This part joins one finger of a desktop robotic hand to the back of its palm plate. Datum: the knuckle axis, z along it, x toward the fingertip, y toward the palm.

- Palm plate: back face at y = 7, 2.28 thick, ending at x = 3. At z = −5.3 it has a 2 mm dowel at x = 0, standing out 2.7; 2.7 mm holes at x = −4.4 and −11.2, with screws from the palm side; and a slot 4.2 wide from x = −15.4 to −19.6.
- A servo's ear lies on that face beyond x = −19.15.
- First phalanx: its M2.5 pivot's bush seats at z = 1.52. The pivot screw's 4.7 mm head is on the other side and needs a driver.
- A folding link's fixed M2.5 pin at x = 7.5, y = 14; its spacer seats at z = −10.57 and the link runs at z = −3. Load 10 N in a grip, 53 N in a blocked stall.
- The phalanx carries a 2 mm dowel, 10 mm out, that must be stopped at 4° with 40 N.

5,000 a year, used indoors.

The two pivots need walls 10.6 mm apart, both hung from one plate, so the shape is a channel: laser-cut 1.52 mm 5052-H32, which bends at one thickness inside radius. The web lies on the palm plate.

The dowel hole alone locates the bracket. A bent key, 4 mm wide in the 4.2 slot, only clocks it and stands 0.6 clear at each end. Two 4.2 mm holes in the web take clinch nuts, so the screws need no spanner.

One wall carries the knuckle, and its nose meets the phalanx's dowel at 4°. The other wall has an ear that passes the palm plate's end by 0.7 mm to reach the link's pin. A 5.2 mm hole in it lets the pivot screw and driver through.

The ear is 6.4 mm wide at its root, beside a round relief of 1.3 mm radius. In a grip it sees 10 × 8.3 / 2.5 = 33 MPa of bending; twist and the notch raise that to about 110 MPa (estimate), still below yield. A blocked stall takes the bending alone to about 180 MPa, so the relief's edge then yields slightly.

CAD program (CadQuery, mm):

```python
"""Knuckle bracket."""

import math
import cadquery as cq

PLATE = 3.04  # phalanges and foot plate
SHEET = 1.52  # lid, wrist bracket and knuckle brackets
MOUTH = 0.3  # lead-in chamfer of the dowel hole
CLINCH_HOLE = 4.2
CLINCH_EDGE = 4.8
CLINCH_PITCH = 6.8
OPEN = 4
Z_PIN = cq.Vector(7.5, 14)
KNUCKLE_R = 4.5
MIDDLE_LAP = 1.3
LAP_PLAY = 0.15
FLANGE_T = 0.8
BUSH_HOLE = 2.6
Z_SPACER = (7, 6)
DOWEL_D = 2
DOWEL_PLAY = 0.03
STOP_ARM = 10  # dowel in the first phalanx, which lands on the knuckle bracket's nose
KNUCKLE_BACK = 7  # knuckle behind the palm plate
WEB_FROM, WEB_TO, WALL_LOW, EAR_R, EAR_RELIEF = -16, 2.3, -0.5, 3.8, 1.3
ACCESS_D, ACCESS_RIM = 5.2, 4.4  # hole in the ear's wall for the knuckle's screw and its driver
KEY_W, KEY_H = 4, 3.1  # a dowel under the knuckle locates the bracket on the palm plate, and a key at the web's far end clocks it
KEY_LEAD_IN = 0.5
BRACKET_SCREWS = [WEB_FROM + CLINCH_EDGE + k * CLINCH_PITCH for k in (0, 1)]
FACE = PLATE / 2
THIN_SLEEVE = MIDDLE_LAP + LAP_PLAY
Z_LINK_TOP = -FACE - FLANGE_T
LINK_BUSH_L = THIN_SLEEVE + FLANGE_T
SPACER_TOP = Z_LINK_TOP - LINK_BUSH_L
EAR_Z = SPACER_TOP - Z_SPACER[1] - SHEET
WEB_Z = (EAR_Z + FACE) / 2


def rounded(corners):
    """A face through corners (x, y, radius)."""
    points = [c[:2] for c in corners]
    sketch = cq.Sketch().polygon(points + points[:1])
    for x, y, radius in corners:
        if radius:
            sketch.reset().vertices(cq.selectors.NearestToPointSelector((x, y, 0))).fillet(radius)
    return sketch.reset()


WALL_ROOT = KNUCKLE_BACK - 2 * SHEET  # where the knuckle bracket's bends end


def pivot_wall():
    """The knuckle bracket's wall that carries the first phalanx; its nose stops the open digit."""
    low, nose = -KNUCKLE_R, STOP_ARM + DOWEL_D
    stop = STOP_ARM * math.sin(math.radians(OPEN)) - DOWEL_D / 2
    return rounded([(WEB_FROM, WALL_ROOT, 0), (WEB_FROM, WALL_LOW, 1.5), (-7, WALL_LOW, 3), (-2.5, low, 3), (8, low, 4), (nose, -2.5, 1), (nose, stop, 0.5),
                    (STOP_ARM - DOWEL_D, stop, 1.5), (WEB_TO, WALL_ROOT, 0)])


def ear_wall():
    """The knuckle bracket's wall whose ear reaches past the palm plate's end to the folding link's fixed pin."""
    near, far, top, low = Z_PIN.x - EAR_R, Z_PIN.x + EAR_R, Z_PIN.y, -ACCESS_D / 2 - ACCESS_RIM
    return (
        rounded([(WEB_FROM, WALL_ROOT, 0), (WEB_FROM, WALL_LOW, 1.5), (-10, WALL_LOW, 3), (-3.5, low, 3), (far, low, 11), (far, top, 0), (near, top, 0), (near, WALL_ROOT, 0)])
        .push([(Z_PIN.x, Z_PIN.y)])
        .circle(EAR_R)
        .reset()
        .push([(WEB_TO + EAR_RELIEF, WALL_ROOT)])  # round relief between the bend's end and the ear's root
        .circle(EAR_RELIEF, mode="s")
        .reset()
    )


def fitted_hole(workplane, d):
    """A reamed hole with a lead-in."""
    return workplane.cskHole(d, d + 2 * MOUTH, 90)


# web with its two bends
web = (
    cq.Workplane("YZ", origin=(WEB_FROM, 0, 0))
    .moveTo(WALL_ROOT, EAR_Z)
    .radiusArc((KNUCKLE_BACK, EAR_Z + 2 * SHEET), -2 * SHEET)
    .lineTo(KNUCKLE_BACK, FACE - 2 * SHEET)
    .radiusArc((WALL_ROOT, FACE), -2 * SHEET)
    .lineTo(WALL_ROOT, FACE - SHEET)
    .radiusArc((KNUCKLE_BACK - SHEET, FACE - 2 * SHEET), SHEET)
    .lineTo(KNUCKLE_BACK - SHEET, EAR_Z + 2 * SHEET)
    .radiusArc((WALL_ROOT, EAR_Z + SHEET), SHEET)
    .close()
    .extrude(WEB_TO - WEB_FROM)
)
ear = cq.Workplane("XY", origin=(0, 0, EAR_Z)).placeSketch(ear_wall()).extrude(SHEET)
pivot = cq.Workplane("XY", origin=(0, 0, FACE - SHEET)).placeSketch(pivot_wall()).extrude(SHEET)

# key
key = (
    cq.Workplane("XY", origin=(0, 0, WEB_Z))
    .moveTo(WEB_FROM, KNUCKLE_BACK - SHEET)
    .radiusArc((WEB_FROM - 2 * SHEET, KNUCKLE_BACK + SHEET), 2 * SHEET)
    .lineTo(WEB_FROM - 2 * SHEET, KNUCKLE_BACK + KEY_H)
    .lineTo(WEB_FROM - SHEET, KNUCKLE_BACK + KEY_H)
    .lineTo(WEB_FROM - SHEET, KNUCKLE_BACK + SHEET)
    .radiusArc((WEB_FROM, KNUCKLE_BACK), -SHEET)
    .close()
    .extrude(KEY_W / 2, both=True)
    .edges("|X and >Y")
    .chamfer(KEY_LEAD_IN)
)

bracket = (
    web.union(ear)
    .union(pivot)
    .union(key)
    .copyWorkplane(cq.Workplane("XY", origin=(0, 0, EAR_Z + SHEET)))
    .hole(ACCESS_D, SHEET)
    .copyWorkplane(cq.Workplane("XY", origin=(0, 0, FACE)))
    .pushPoints([(0, 0), (Z_PIN.x, Z_PIN.y)])
    .hole(BUSH_HOLE)
)
screw_holes = (
    cq.Workplane("XZ", origin=(0, KNUCKLE_BACK, WEB_Z))
    .pushPoints([(x, 0) for x in BRACKET_SCREWS])
    .circle(CLINCH_HOLE / 2)
    .extrude(SHEET)
)
bracket = bracket.cut(screw_holes)

result = fitted_hole(
    bracket.copyWorkplane(cq.Workplane("ZX", origin=(0, KNUCKLE_BACK, WEB_Z))),
    DOWEL_D + DOWEL_PLAY,
)
```
